Between two quadcopter plates, 20 mm apart, a video transmitter 30.5 mm wide, 32.5 mm long and 14.5 mm high has to sit cushioned, with no screws of its own and both sides within reach. Taking the frame's centre as origin, in mm with the tail toward +y, the transmitter is centred at y = 46.5 and has a 9 mm wide plug low on its +x side at y = 52.2; knurled 5 mm standoffs stand at (±9.6, 25) and (±6.6, 69.4), circuit boards end at y = 18, along the transmitter the upper plate is mostly 22 to 23 mm wide and the lower one 22 to 26 mm, and an antenna holder's foot, 10.9 mm wide and waisted to 6.8 mm between the rear standoffs, must be gripped from y = 64.6 back, with its leads passing forward to the transmitter. Yearly need is 300, and flexible plastic can't be printed.

The transmitter should be gripped all round yet go in without screws, so I mould a sleeve in TPU, 95 Shore A. Its pocket is 30.1 x 32.3 x 14.3 mm, slightly tight on every axis.

The sleeve is open at the front, and at the back only two thin strips join its walls, above and below the pocket. The walls spread to take the transmitter. Four 4.7 mm eyes then stretch over the standoffs, which hold the walls shut. It is 20.2 mm high, so the plates squeeze it and press its ledges onto the transmitter.

A 12 mm high window in each side gives access, and leaves lips that keep the transmitter in. A notch in one sill clears the plug. Between the rear eyes runs a T-slot, 6.4 mm at its narrowest, which pinches the antenna holder's waist; a 5 mm gap ahead of it passes the leads.

The mould halves meet at mid-height and form the outside and the eyes, and slides from both sides form the pocket and the windows.

The part in CadQuery (millimetres):

```python
"""Cradle. A sleeve on the four rear standoffs. Its two walls are spread to take the transmitter, and the standoffs then hold them shut."""

import math
import cadquery as cq

BAY_H = 20
VTX_Y = 46.5
MID_POST = (9.6, 25)
TAIL_POST = (6.6, 69.4)
LEAD_IN = 0.3  # at the foot of each eye
STANDOFF_D = 5
KNURL_DEPTH = 0.15
SQUEEZE = 0.2
MOUNT_H, EYE_D = BAY_H + SQUEEZE, STANDOFF_D - 2 * KNURL_DEPTH  # an eye closes to the root of the knurl
DRAFT = 0.5  # moulded, since the shop prints no TPU
SLOPE = math.tan(math.radians(DRAFT))
VTX_W, VTX_L, VTX_H = 30.5, 32.5, 14.5  # the DJI O3 HD transmitter
POCKET_W, POCKET_L, POCKET_H = VTX_W - 2 * SQUEEZE, VTX_L - SQUEEZE, VTX_H - SQUEEZE
CRADLE_X, CRADLE_TOP_R, CRADLE_FOOT = 16.6, 2, 1
CRADLE_MOUTH_X, CRADLE_FRONT_Y, TAIL_TIP = 5.8, 21.2, (6.3, 75.9)
CRADLE_FRONT_R = 2
CRADLE_SIDE = [(CRADLE_MOUTH_X, CRADLE_FRONT_Y), (11.8, CRADLE_FRONT_Y), (CRADLE_X, 28.2), (CRADLE_X, 64.2)]
TAIL_WAIST, TAIL_R, TAIL_TIP_R = (10.5, TAIL_POST[1]), 11, 0.6
TAIL_EYE_R, TAIL_EYE_FROM, TAIL_EYE_TO = 3.4, 160, 250  # between the tail eyes runs a T-slot for the antenna holder
LEAD_WAY_X, LEAD_WAY_Y = 2.5, 62.2  # ahead of it the antenna's leads turn up into the antenna holder
WINDOW_H, WINDOW_BEVEL, WINDOW_BEVEL_DEPTH = 12, 1.2, 0.5
LIP_RAMP = 0.4  # the lips along each window keep the transmitter in, and strip off the mould over this ramp
SILL_IN = 11.2
LEDGE_IN, LEDGE_END = 9, 2.5  # the plates press the upper ledges, and those at the pocket's ends, onto the transmitter
PLUG_NOTCH_Y, PLUG_NOTCH_W, PLUG_NOTCH_Z = 52.2, 9.5, 2.2
FOOT_FRONT_Y = 64.6
FOOT_X = TAIL_POST[0] + TAIL_EYE_R * math.cos(math.radians(TAIL_EYE_TO))
WEB_X = 8  # the webs behind the pocket run this far into the walls


def pair(x, y):
    return [(-x, y), (x, y)]


def polar(centre, radius, degrees):
    return (centre[0] + radius * math.cos(math.radians(degrees)), centre[1] + radius * math.sin(math.radians(degrees)))


def web(x_from, x_to, y_to):
    """A drafted block from the middle of the pocket back to y_to."""
    return (
        parting.moveTo((x_from + x_to) / 2, (VTX_Y + y_to) / 2)
        .rect(x_to - x_from, y_to - VTX_Y)
        .extrude(MOUNT_H / 2, taper=DRAFT)
    )


def wall():
    """The upper half of one wall, up to the tail."""
    (x, y), (waist_x, waist_y) = CRADLE_SIDE[-1], TAIL_WAIST
    end_y = waist_y + (waist_x - CRADLE_MOUTH_X) * (waist_y - y) / (x - waist_x)
    corners = [*CRADLE_SIDE, (CRADLE_MOUTH_X, end_y)]
    profile = cq.Sketch().polygon(corners + corners[:1]).vertices("<Y").fillet(CRADLE_FRONT_R)
    return parting.placeSketch(profile).extrude(MOUNT_H / 2, taper=DRAFT)


def tail():
    """The upper half of one tail: a pointed horn, rounded off about its eye."""
    dx, dy = TAIL_TIP[0] - TAIL_WAIST[0], TAIL_TIP[1] - TAIL_WAIST[1]
    chord = math.hypot(dx, dy)
    rise = math.sqrt(TAIL_R**2 - (chord / 2) ** 2) / chord
    centre = (TAIL_WAIST[0] + dx / 2 - dy * rise, TAIL_WAIST[1] + dy / 2 + dx * rise)
    eye_start = polar(TAIL_POST, TAIL_EYE_R, TAIL_EYE_FROM)

    back = polar(centre, TAIL_R, 0)
    heel = (back[0], FOOT_FRONT_Y)
    toe = (2 * eye_start[0] - TAIL_TIP[0], 2 * eye_start[1] - TAIL_TIP[1])
    profile = (
        cq.Sketch()
        .segment(heel, back)
        .arc(back, polar(centre, TAIL_R, 25), TAIL_TIP)
        .segment(TAIL_TIP, toe)
        .segment(toe, heel)
        .assemble()
        .reset()
        .vertices(">Y")
        .fillet(TAIL_TIP_R)
    )
    horn = parting.placeSketch(profile).extrude(MOUNT_H / 2, taper=DRAFT)

    eye_foot = polar(TAIL_POST, TAIL_EYE_R, 270)
    above = polar(eye_start, 10, TAIL_EYE_FROM - 90)
    eye_round = (
        parting.moveTo(*eye_start)
        .threePointArc(polar(TAIL_POST, TAIL_EYE_R, (TAIL_EYE_FROM + 270) / 2), eye_foot)
        .lineTo(CRADLE_X, eye_foot[1])
        .lineTo(CRADLE_X, above[1])
        .lineTo(*above)
        .close()
        .extrude(MOUNT_H / 2, taper=DRAFT)
    )
    return horn.intersect(eye_round)


def transmitter_room():
    """The pocket, and on each side the bevelled window whose lips overlap the transmitter."""
    pocket_x, land_x = POCKET_W / 2, CRADLE_X - WINDOW_BEVEL_DEPTH
    rows = [(0, POCKET_L - POCKET_W * SLOPE, POCKET_H - POCKET_W * SLOPE), (pocket_x, POCKET_L, POCKET_H),
            (pocket_x + LIP_RAMP, POCKET_L, WINDOW_H), (land_x, POCKET_L, WINDOW_H),
            (CRADLE_X, POCKET_L + 2 * WINDOW_BEVEL, WINDOW_H + 2 * WINDOW_BEVEL)]
    wires = [
        cq.Workplane("YZ", origin=(x, VTX_Y, MOUNT_H / 2)).rect(length, height).val()
        for x, length, height in rows
    ]
    return cq.Workplane(obj=cq.Solid.makeLoft(wires, True)).mirror("YZ", union=True)


parting = cq.Workplane("XY", origin=(0, 0, MOUNT_H / 2))

# The webs step back from the lead way to the foot of each tail eye, which leaves the T-slot
side = (
    wall()
    .union(tail())
    .union(web(FOOT_X, WEB_X, TAIL_POST[1]))
    .union(web(LEAD_WAY_X, WEB_X, FOOT_FRONT_Y))
)
cradle = (
    web(-WEB_X, WEB_X, LEAD_WAY_Y)
    .union(side)
    .union(side.mirror("YZ"))
    .mirror("XY", (0, 0, MOUNT_H / 2), union=True)
)
cradle = cradle.faces(">Z").edges("<X or >X").fillet(CRADLE_TOP_R)
cradle = cradle.faces("<Z").edges("<X or >X").chamfer(CRADLE_FOOT)
cradle = cradle.cut(transmitter_room())

# Open below and above, which leaves the sills and ledges
for z, inner_x in ((0, SILL_IN), (MOUNT_H, LEDGE_IN)):
    cradle = cradle.cut(
        cq.Workplane("XY", origin=(0, VTX_Y, z)).box(2 * inner_x, POCKET_L - 2 * LEDGE_END, MOUNT_H)
    )

# A notch in the left sill clears the transmitter's plug
notch_rise = (MOUNT_H - WINDOW_H) / 2 - PLUG_NOTCH_Z
notch = (
    cq.Workplane("YZ", origin=(0, PLUG_NOTCH_Y, 0))
    .polyline([
        (PLUG_NOTCH_W / 2, PLUG_NOTCH_Z),
        (PLUG_NOTCH_W / 2 + notch_rise, PLUG_NOTCH_Z + notch_rise),
        (-PLUG_NOTCH_W / 2 - notch_rise, PLUG_NOTCH_Z + notch_rise),
        (-PLUG_NOTCH_W / 2, PLUG_NOTCH_Z),
    ])
    .close()
    .extrude(CRADLE_X)
)
cradle = cradle.cut(notch)

# The standoff bores start on the underside, where y runs backwards
underside = cq.Workplane(cq.Plane(origin=(0, 0, 0), xDir=(1, 0, 0), normal=(0, 0, -1)))
result = (
    cradle.copyWorkplane(underside)
    .pushPoints([(x, -y) for post in (MID_POST, TAIL_POST) for x, y in pair(*post)])
    .cskHole(EYE_D, EYE_D + 2 * LEAD_IN, 90)
)
```
